Design the tread for the drive wheels of an indoor robot that carries shelving over painted concrete.

It sits on an iron rim 184 mm across and 50 mm wide. Each side of the rim has twelve evenly spaced pockets, open outward and to the side, about 2 mm deep, 17 mm wide and 17 mm long. The tread may use them. The finished wheel must be 200 mm across, since the speed is geared to that, and no wider than the rim.

One wheel bears up to 2.1 kN standing, and drives or brakes with up to 69 N m. The robot also spins on the spot under load, which scrubs the tread sideways. It must grip, leave the floor clean and stay on for the life of the wheel. Temperature is 5 to 35 °C. Quantity: 20,000 a year.

Spinning on the spot wears a tread, so I use polyurethane (TPU), which resists abrasion better than ordinary rubber and carries more load in a thin layer. It is injection moulded directly over the primed rim, so there is no separate tyre to stretch on or glue.

The material flows into all 24 pockets. At peak torque the tread pulls with 69 / 0.1 = 690 N. The bond takes this mostly under the patch that touches the floor, not all round the rim. With the tread pressed in by about 0.5 mm, that patch is some 20 mm long and 40 mm wide, so the bond sees about 690 / 800 = 0.9 MPa in shear. A sound bond of TPU to primed iron bears several times that, and the pockets hold the tread if the bond fails.

The layer is 8 mm thick at the middle. The running face is crowned by 0.4 mm toward each side, so the middle touches first and the wheel scrubs less as it spins. The edges are rounded at 4 mm so that they do not catch and tear.

The model, in CadQuery:

```python
"""Tyre."""

import cadquery as cq

WHEEL_D = 200
WHEEL_W = 50
TYRE_T = 8
TREAD_KEYS, TREAD_KEY = 12, (2.5, 18, 17)  # pockets in each side of the rim: depth, width and length


def tread_keys():
    """Drafted pockets in both sides of the rim. The tread fills them, so it can neither turn nor walk off."""
    (depth, width, length), rim, beyond = TREAD_KEY, WHEEL_D / 2 - TYRE_T, 5
    outline = cq.Sketch().rect(20, width).vertices().fillet(3)
    key = (
        cq.Workplane("XY", origin=(rim - depth + 10, 0, -beyond))
        .placeSketch(outline)
        .extrude(length + beyond, taper=2)
    )
    pair = key.mirror("XY", (0, 0, WHEEL_W / 2), union=True)
    return [pair.rotate((0, 0, 0), (0, 0, 1), 360 / TREAD_KEYS * k) for k in range(TREAD_KEYS)]


r = WHEEL_D / 2
hub = cq.Workplane("XY").circle(r - TYRE_T).extrude(WHEEL_W)
for key in tread_keys():
    hub = hub.cut(key)

inside = r - TYRE_T - TREAD_KEY[0] - 1
tyre = (
    cq.Workplane("XZ")
    .polyline([(inside, 0), (r - 0.4, 0), (r, WHEEL_W / 2), (r - 0.4, WHEEL_W), (inside, WHEEL_W)])
    .close()
    .revolve(360, (0, 0, 0), (0, 1, 0))
    .edges(cq.selectors.RadiusNthSelector(1))
    .fillet(4)
    .cut(hub)
)

result = tyre
```
